Each propeller of a six-rotor drone must be held down on its motor while it pulls up with 33 N and turns at up to 6,300 rpm. The propeller's hub is 22 mm across and 6 mm thick. The motor's 4 mm shaft passes through it and stands 3 mm above. Two M3 button-head screws, 6 mm either side of the axis, go through this part and the hub into the motor. The piece has to run true and spread the screws' pressure over the carbon hub. It works outdoors, and 120 are needed a year.

Screw heads directly on a carbon hub would dent it, so a stiff disc spreads their load. At 24 mm across it covers the whole 22 mm hub.

Running true matters at 6,300 rpm, which makes this a turned part: rim and centre bore share one axis. The bore is 4.2 mm, to centre on the shaft's projecting 3 mm. The disc is 5 mm thick, so the shaft's end stays below its top.

Two 3.4 mm holes at 6 mm take the screws and leave 2.2 mm of metal beside the bore. The top edge has a 2 mm chamfer. It leaves a flat of 10 mm radius, and the heads reach out only 8.9 mm, so they sit fully on it. Thrust adds just 16.5 N to each screw. Aluminium 6061 keeps the spinning mass low, and anodising protects it.

The model, in CadQuery:

```python
"""Hub cap."""

import cadquery as cq

SIDES = (1, -1)
M3_CLEAR = 3.4
SHAFT_D = 4
PROP_SCREW_X = 6
PROP_CAP_D, PROP_CAP_T, PROP_CAP_EDGE = 24, 5, 2

result = (
    cq.Workplane("XY")
    .circle(PROP_CAP_D / 2)
    .extrude(PROP_CAP_T)
    .faces(">Z")
    .edges()
    .chamfer(PROP_CAP_EDGE)
    .faces(">Z")
    .workplane(origin=(0, 0, 0))
    .hole(SHAFT_D + 0.2)
    .pushPoints([(s * PROP_SCREW_X, 0) for s in SIDES])
    .hole(M3_CLEAR)
)
```
